This cover shelters the electronics on a robot's deck and frames the service hatch. Coordinates: x from the middle, y aft of the front axle, z above ground.

The deck is a 3 mm ASA shell with 10 mm edge radii. Their centres lie at (±170, 60 to 1100, 590) round the level top, and at (±350, 280, 477), (±381, 716, 447), (±236, 1088, 556) and (±108, 1162, 586) along the rim. A foam tape, 2 mm thick when pressed, lies between.

A bracket at the tail supports the roof from below at z 739, with M6 threads at x ±16 and ±44, y 1094. These must lift out: a tray 428 mm wide at y 358 to 498, and a battery 351 mm wide from y 342.5. Two hinge arms, up to x ±63, pass the roof at y 1026 to 1051. A standard 22 mm stop button goes on the right of the tail, at z 652.

Sun, rain, -20 to +40 °C. 30 a year.

At 30 a year a large thin cover is best vacuum formed over one tool. ASA stands sunlight, and as the deck is ASA too, both grow alike and the tape between them isn't sheared. The wall is 3 mm, so the roof's top lies at z 742.

Forming asks for sloping walls and round edges, so the body is faceted with 10 mm radii. It is formed with a flange that follows the deck's shape. The router then trims it along the outside of the wall, and the wall's foot stands on the tape without a ledge to hold water, save at the front. There the wall rises at only 30 degrees, and 9 mm of the level flange stay ahead of it, with nothing in front to dam the water.

The hatch starts at y 336, 6.5 mm ahead of the battery. It is 450 mm wide where the tray comes out, with 11 mm to spare on each side. Toward the tail it narrows to 140 mm and ends at y 1056, just behind the hinge arms. Four 6.6 mm holes at the tail and one of 22.5 mm for the button are drilled in a jig.

The model, in build123d:

```python
"""Cowl."""

from functools import cache
from itertools import combinations
from math import atan2
from build123d import *

SIDES = (1, -1)
CUT = Mode.SUBTRACT
CLEAR = {3: 3.4, 4: 4.5, 5: 5.5, 6: 6.6, 8: 9, 10: 10.5}  # ISO 273 clearance holes
WALL = 3
EDGE_R = 10
ROOF_Z = 742
DECK_APEX = (0, 550, 7000)
DECK_EDGE = [(146, -66, 574), (292, 44, 516), (316, 88, 501), (350, 280, 477), (381, 716, 447), (236, 1088, 556), (108, 1162, 586)]
DECK_CROWN = [(110, 5, 590), (170, 60, 590), (170, 1100, 590)]
COWL_EDGE = [(190, 277, 588), (280, 326, 544), (338, 402, 504), (371, 722, 478), (226, 1080, 580), (103, 1152, 606)]
COWL_TOP = [(165, 318, 612), (235, 740, ROOF_Z - EDGE_R), (252, 352, 574), (340, 540, 556), (366, 726, 556), (318, 790, 660), (262, 860, 716), (195, 960, ROOF_Z - EDGE_R), (80, 1128, ROOF_Z - EDGE_R)]
LID_END = 1074
COWL_GAP = 2
TAIL_SCREWS = [(s * x, 1094) for s in SIDES for x in (16, 44)]
COWL_PLAN = [(168, 277), (190, 263), (287, 318), (348, 398), (384, 726), (321, 878), (234, 1088), (105, 1163)]  # along the outside of the wall, whose foot stands on the tape; at the front 9 mm ahead of it
COWL_OPENING = [(186, 336), (225, 358), (225, 780), (170, 915), (70, LID_END - 18)]


def both(points):
    """The closed outline of which points is the left half."""
    return [*points, *((-x, y) for x, y in reversed(points))]


def outline(points, radius=0):
    """A face through points, with its corners rounded."""
    turn = sum(a[0] * b[1] - b[0] * a[1] for a, b in zip(points, [*points[1:], points[0]]))
    with BuildSketch() as face:
        Polygon(*(points if turn > 0 else points[::-1]), align=None)
        if radius:
            fillet(face.vertices(), radius)
    return face.sketch


def prism(points, low, high, radius=0, plane=Plane.XY):
    with BuildPart() as solid:
        with BuildSketch(plane.offset(low)):
            add(outline(points, radius))
        extrude(amount=high - low)
    return solid.part


def faceted(corners, radius, mirrored=True):
    """The faceted body spanned by corners, grown by radius so that every edge is a blend of that size."""
    points = [Vector(p) for p in corners] + [Vector(-x, y, z) for x, y, z in corners if mirrored and x]
    facets = {}
    for a, b, c in combinations(points, 3):
        normal = (b - a).cross(c - a)
        if normal.length > 1e-6:
            normal = normal.normalized()
            heights = [normal.dot(p - a) for p in points]
            if max(heights) < 1e-6 or min(heights) > -1e-6:
                facets[tuple(i for i, h in enumerate(heights) if abs(h) < 1e-6)] = normal if max(heights) < 1e-6 else -normal
    faces = []
    for members, normal in facets.items():
        plane = Plane(sum((points[i] for i in members), Vector()) / len(members), z_dir=normal)
        rim = sorted((points[i] for i in members), key=lambda p: atan2(plane.to_local_coords(p).Y, plane.to_local_coords(p).X))
        faces.append(Face(Wire.make_polygon(rim)))
    return Solid(Shell(faces)).offset_3d(None, radius, kind=Kind.ARC)


def skirt(edge, z, apex=DECK_APEX):
    """The corners of an edge carried on to height z, with 3 degrees of draft and more."""
    top = Vector(apex)
    return [tuple(top + (Vector(p) - top) * ((z - top.Z) / (p[2] - top.Z))) for p in edge]


def on_skin(form, start, way):
    """The place where a ray meets a shell's outside, with its z along the normal."""
    point, normal = min(form.find_intersection_points(Axis(start, way)), key=lambda hit: (hit[0] - Vector(start)).length)
    return Plane(point, x_dir=Vector(1, 0, 0) - normal * normal.X, z_dir=normal).location


@cache
def deck_form(inset=0):
    return faceted(DECK_EDGE + DECK_CROWN + skirt(DECK_EDGE, 410), EDGE_R - inset)


@cache
def cowl_form(inset=0):
    return faceted(COWL_EDGE + COWL_TOP + skirt(COWL_EDGE, 430), EDGE_R - inset)


@cache
def stop_seat():
    return on_skin(cowl_form(), (-130, 1400, 652), (0, -1, 0))


with BuildPart() as cowl:
    add(deck_form(-COWL_GAP - WALL))
    add(cowl_form())
    add(prism(both(COWL_PLAN), 420, 800, 11), mode=Mode.INTERSECT)
    add(cowl_form(WALL), mode=CUT)
    add(deck_form(-COWL_GAP), mode=CUT)
    add(prism(both(COWL_OPENING), 590, 760, 12), mode=CUT)
    with Locations(*[Pos(x, y, ROOF_Z) for x, y in TAIL_SCREWS]):
        Cylinder(CLEAR[6] / 2, 4 * WALL, mode=CUT)
    with Locations(stop_seat()):
        Cylinder(22.5 / 2, 4 * WALL, mode=CUT)  # IEC 60947-5-1 panel hole

result = cowl.part
```
